A vacuum pump of 80 kg and 2.2 kW sits on a drawer in the end of a machine bed. Design the drawer's face. It closes the opening, lets cooling air through and comes out with the drawer.

Take x from the bed's front and z from the floor. The opening runs from x = 76 to 824 and up to z = 520, with its upper front corner cut off from (76, 198) to (433, 520). The bed's own end slopes from (0, 190) to (537, 674), is 900 wide and starts at z = 60; stay inside that outline. M6 threads wait at (48, 125), (852, 125), (852, 490) and (330, 443). The drawer's floor, 6.35 thick with its underside at z = 85.4, meets the back of your part from x = 78 to 822. The pump stands 95 mm behind it and rests on the bed, not on this part. Fingers must stay out. We build 250 a year.

The pump's weight goes into the bed, so this face only closes, ventilates and pulls the drawer. A flat 3 mm DC01 sheet does that, and it is thick enough to weld to the 6.35 mm drawer floor.

The loaded drawer weighs about 100 kg: steel on steel, at a friction of 0.3, that takes some 300 N to pull, and a flat sheet alone gives the hands no hold. So four 6.6 mm holes, at z = 115 and x = 200, 320, 580 and 700, take two bow handles of 120 mm centres, held by M6 x 12 screws with thread lock from behind. Each handle pulls with 150 N, 23 mm above the drawer's floor, where the weld stiffens the sheet.

Its outline follows the opening: 56 mm of lap at each side, which takes three of the screws, 15 mm at the top, and about 24 mm along the slope for the fourth. The sloping edge stays about 20 mm inside the bed's outline.

For air I cut 36 upright slots, 110 x 8 mm, in two rows. Together they open 36 x 866 = 31,000 mm², about 310 cm². At 8 mm wide they keep fingers away from a pump 95 mm behind.

The laser cuts outline, slots and screw holes in one go, with no tool to pay for. The corners are rounded to 10 mm, since the drawer is handled.

CAD program (CadQuery, mm):

```python
"""Pump hatch, drawn in its place: x and z as in the brief, y along the bed, whose end face lies at y = 3700."""

import cadquery as cq

T3 = 3.04
M6_CLEARANCE = 6.6
BED_L, BED_W = 3700, 900

HATCH_SCREWS = [(48, 125), (852, 125), (852, 490), (330, 443)]
HANDLE_SCREWS = [(x, 115) for x in (200, 320, 580, 700)]  # from behind, into two bow handles of 120 centres

END_FACE = cq.Workplane("XZ", origin=(0, BED_L, 0))

plate = (
    END_FACE
    .polyline([(20, 70), (BED_W - 20, 70), (BED_W - 20, 535), (415, 535), (20, 180)])
    .close()
    .extrude(-T3)
    .edges("|Y")
    .fillet(10)
)

vents = (
    END_FACE
    .center(560, 260)
    .rarray(24, 130, 18, 2)
    .slot2D(110, 8, 90)
    .extrude(-T3)
)

screw_holes = (
    END_FACE
    .pushPoints(HATCH_SCREWS + HANDLE_SCREWS)
    .circle(M6_CLEARANCE / 2)
    .extrude(-T3)
)

result = plate.cut(vents).cut(screw_holes)
```
